Four of these scoops close into a ball of about 300 litres, in a grapple that lifts 2,500 kg. Positions are (distance from the grapple's upright axis, height above its lowest point) in mm.
- Each is backed along its middle by a 38 mm thick spine. The spine's inner edge is an arc of 305 radius about (160, 386), from 50° above level to 68° below, and runs on straight at both ends.
- The four stand at 90° to each other and may not touch when closed.
- Pieces under 300 mm across may fall through the gaps.
- A separate tip, 165 long and widening from 10 to 206, covers the inside of the nose.
- Sliding scrap wears the inside; each scoop carries a quarter of the load.
- 200 a year, with no press tools.

Without press tools the sheet can bend only one way, so this shell is a flat blank rolled to a 305 mm outside radius, with a straight lip of 48 mm above and a straight nose below. Wear steel of 450 HB resists the scrap. As the spine carries the bite, 8 mm is enough.

The blank has straight edges and is laser cut. It is 528 mm wide at the top, 608 mm at its lower corners, and then runs to a point 44 mm wide, 40 mm from the axis. This plan keeps neighbours apart all the way down: about 21 mm at the point and up to 250 mm at mid-height. The wide windows save weight and stay below the 300 mm allowed.

The shells enclose some 340 litres up to the top of the roll. The cut edges are broken by 0.3 mm with a hand grinder before rolling, while the blank still lies flat.

The model, in build123d:

```python
"""Shell. Its cut edges are broken with a hand grinder before it is rolled.
It is drawn about the pivot that the scoop swings on, at (290, 775) from the grapple's axis and lowest point: x runs outward, y up and z across the width."""

import math
from build123d import *

PLATE_8 = 7.94
PLATE_BREAK = 0.3  # on the cut edges of plates that are too large for the tumbler
PIVOT = (290, 775)
SHELL_CENTRE, SHELL_R = (160, 386), 305
SHELL_START, SHELL_CORNER, SHELL_END = 50, -31, -68
SHELL_LIP, SHELL_POINT_R = 48, 40  # straight length above the roll; radius at which the point is cut off
SHELL_TOP_W, SHELL_W, SHELL_POINT_W = 528, 608, 44
UP = (0, 0, 1)


def polar(r, angle, centre=(0, 0)):
    return (centre[0] + r * math.cos(math.radians(angle)), centre[1] + r * math.sin(math.radians(angle)))


def seen_from(origin, *points):
    return [(p[0] - origin[0], p[1] - origin[1]) for p in points]


ROLL_CENTRE = seen_from(PIVOT, SHELL_CENTRE)[0]
MID_R = SHELL_R - PLATE_8 / 2
CORNER_RUN = SHELL_LIP + MID_R * math.radians(SHELL_START - SHELL_CORNER)
ROLL_RUN = SHELL_LIP + MID_R * math.radians(SHELL_START - SHELL_END)


def run_at(r):
    """The length along the shell from its top edge to where its point lies at radius r."""
    return ROLL_RUN + (polar(SHELL_R, SHELL_END, SHELL_CENTRE)[0] - r) / -math.sin(math.radians(SHELL_END))


SHELL_RUN = run_at(SHELL_POINT_R)


def on_shell(run, out=0.0):
    """The point at that length along the shell, out from its outer face, and the angle of the face there."""
    rolled = min(max(run, SHELL_LIP), ROLL_RUN)
    angle = SHELL_START - math.degrees((rolled - SHELL_LIP) / MID_R)
    return polar(run - rolled, angle - 90, polar(SHELL_R + out, angle, ROLL_CENTRE)), angle


def along_shell(out, end=SHELL_RUN):
    """The shell's line from its top edge to its point: start, three points on the roll, end."""
    return [on_shell(run, out)[0] for run in (0, SHELL_LIP, CORNER_RUN, ROLL_RUN, end)]


top, point = (0, SHELL_TOP_W), (SHELL_RUN, SHELL_POINT_W)
edges = ((-20, SHELL_LIP, 1, top), (SHELL_LIP, CORNER_RUN + 30, 24, top), (CORNER_RUN - 30, ROLL_RUN, 12, point), (ROLL_RUN, SHELL_RUN + 15, 1, point))
rim = [(2, -2 - PLATE_BREAK), (-PLATE_BREAK, 0), (PLATE_BREAK - PLATE_8, 0), (-PLATE_8 - 2, -2 - PLATE_BREAK), (-PLATE_8 - 2, SHELL_W), (2, SHELL_W)]  # out from the outer face, and from the edge
with BuildPart() as shell:
    with BuildSketch(Plane.XY.offset(-SHELL_W / 2 - 10)) as section:
        outer, inner = along_shell(0), along_shell(-PLATE_8)
        with BuildLine():
            Polyline(outer[1], outer[0], inner[0], inner[1])
            ThreePointArc(*inner[1:4])
            Polyline(inner[3], inner[4], outer[4], outer[3])
            ThreePointArc(*outer[1:4])
        make_face()
        chamfer([section.vertices().sort_by_distance((*corner, 0))[0] for corner in (outer[0], inner[0], outer[4], inner[4])], PLATE_BREAK)
    extrude(amount=SHELL_W + 20, dir=UP)
    for first, last, steps, (end_run, end_w) in edges:  # straight edges of the blank, which wind round the roll
        for side in (1, -1):
            cuts = []
            for k in range(steps + 1):
                run = first + (last - first) * k / steps
                half = (SHELL_W + (end_w - SHELL_W) * (run - CORNER_RUN) / (end_run - CORNER_RUN)) / 2
                cuts.append(Face(Wire.make_polygon([(*on_shell(run, out)[0], side * (half + beyond)) for out, beyond in rim])))
            loft(cuts, mode=Mode.SUBTRACT)

result = shell.part
```
